This part turns a dial setting into the right choice of ring weights. The dial has 16 positions, 0 to 150 g, and removes rings of 10, 20, 40 and 80 g from a balance.

Measure along the shaft from the part's front end. Four lifter legs, 1.5 mm thick, lie on top of it at 4.6, 11.2, 17.8 and 24.4 mm, for the 80, 40, 20 and 10 g rings in that order. With the ring down they rest 15.9, 13.7, 11.5 and 9.3 mm above the shaft's axis. To take a ring off, its leg must rise 2.1 mm.

Each leg presses with 4 N at most, plus the lifter's own weight. The knob turns clockwise for more grams, seen from the front, and a detent holds each step. The shaft is 5.95 mm thick with a flat 2.2 mm from its axis, which faces up at 0 g, and the part must slide onto it. The flat ends in a shoulder at the part's front end, and a spacer on the shaft begins 28.9 mm behind that. 2,000 a year, running dry.

Four cams in one acetal moulding can't get out of step with each other, and acetal runs dry against steel.

Each step is 22.5°. The cam keeps its radius for 3.5° either side of a setting, so a small detent error doesn't move a ring, and straight ramps fill the rest. The ring masses double, so each setting has just one combination.

The rest radii grow by 2.2 mm from cam to cam, and the lift is 2.1 mm. A raised cam therefore never stands above its larger neighbour, and the whole drum, 28.9 mm long, draws from the mould in one direction.

It is cored from the large end, which leaves a hub and rim of about 2 mm under the low parts of the cams, and a rim of about 4 mm under the raised parts; solid acetal would sink. The D-shaped bore is moulded a little small and broached to 5.99 mm, a sliding fit.

The model, in FreeCAD:

```python
"""Tens drum."""

from math import acos, cos, degrees, radians, sin, sqrt, tan

import FreeCAD as App
import Part
from FreeCAD import Vector

SHAFT_D = 5.95
PAN_X = 94
TENS = (10, 20, 40, 80)
TENS_STEPS = 16
LEGS = [12 + 6.6 * i for i in range(4)]
CAM_RADII, CAM_LIFT, DWELL = (9.3, 11.5, 13.7, 15.9), 2.1, 3.5
CHEEK = 37.6
DRUM_L = 28.9
DRUM_FLAT = 2.2
DRUM_EASE = 0.06
DRUM_X = PAN_X - CHEEK + 1.2

ORIGIN, UP = Vector(0, 0, 0), Vector(0, 0, 1)


def turned(*profile):
    """A round body from (radius, z) corners."""
    points = [Vector(r, 0, z) for r, z in profile]
    return Part.Face(Part.makePolygon(points + points[:1])).revolve(ORIGIN, UP, 360)


def d_bore(ease, flat):
    """Push fit on a 6 mm shaft with a flat, or so much wider all round."""
    r, y = SHAFT_D / 2 - 0.04 + ease, flat + ease
    x = sqrt(r**2 - y**2)
    left, right = Vector(-x, y, 0), Vector(x, y, 0)
    arc = Part.Arc(left, Vector(0, -r, 0), right).toShape()
    return Part.Face(Part.Wire([arc, Part.makeLine(right, left)]))


def lifted(masses, setting):
    """Which rings are off the hanger at this dial setting."""
    rest, rings = setting * masses[0], set()
    for i in reversed(range(len(masses))):
        if masses[i] <= rest:
            rest, rings = rest - masses[i], rings | {i}
    return rings


def cam(radii, z, height, taper):
    """Dwells at one radius a setting, joined by straight ramps; setting 0 is uppermost."""
    step = 360 / len(radii)
    changes = [n for n in range(len(radii)) if radii[n] != radii[n - 1]]
    dwells = list(zip(changes, changes[1:] + [changes[0] + len(radii)]))
    low, high = min(radii), max(radii)
    inset = height * tan(radians(taper))

    # the line of a ramp: its distance from the axis, and the angle from its foot to the high dwell
    ramp = step - 2 * DWELL
    length = sqrt(low**2 + high**2 - 2 * low * high * cos(radians(ramp)))
    distance = low * high * sin(radians(ramp)) / length
    foot = degrees(acos(distance / high))
    outside = Part.makeBox(10, 40, height + 2, Vector(distance, -20, -1))
    outside = outside.rotated(Vector(distance, 0, 0), Vector(0, 1, 0), -taper)
    outside = outside.translated(Vector(0, 0, z))

    lobes = []
    for first, after in dwells:
        if radii[first] == low:
            continue
        start, end = 90 - first * step + DWELL, 90 - (after - 1) * step - DWELL
        margin = ramp + 2  # the lobe's sides end inside the low part
        lobe = Part.makeCone(high, high - inset, height, Vector(0, 0, z), UP, start - end + 2 * margin)
        lobe = lobe.rotated(ORIGIN, UP, end - margin)
        for angle in (start + foot, end - foot):
            lobe = lobe.cut(outside.rotated(ORIGIN, UP, angle))
        lobes.append(lobe)
    body = Part.makeCone(low, low - inset, height, Vector(0, 0, z), UP)
    return body.multiFuse(lobes).removeSplitter()


def drum_moulding(masses, steps):
    ends = [DRUM_L, *[PAN_X - leg + 3.3 - DRUM_X for leg in LEGS[1:]], 0]
    cams = []
    for i, r in enumerate(CAM_RADII):
        radii = [r + CAM_LIFT * (i in lifted(masses, n)) for n in range(steps)]
        cams.append(cam(radii, ends[i + 1], ends[i] - ends[i + 1], 0.55))
    drum = cams[0].multiFuse(cams[1:])
    for r, end in zip(CAM_RADII, ends):  # cored round the hub, from the large end; the rim is thicker under the raised parts
        drum = drum.cut(turned((4.8, 0), (r - 1.8, 0), (r - 2.1, end - 2.5), (4.8 + 0.01 * (end - 2.5), end - 2.5)))
    return drum


DRUM_BORE = d_bore(DRUM_EASE, DRUM_FLAT)  # slides on, between the flat's shoulder and a spacer

bore = DRUM_BORE.translated(Vector(0, 0, -40)).extrude(Vector(0, 0, 80))
result = drum_moulding(TENS, TENS_STEPS).cut(bore).removeSplitter()
Part.show(result)
```
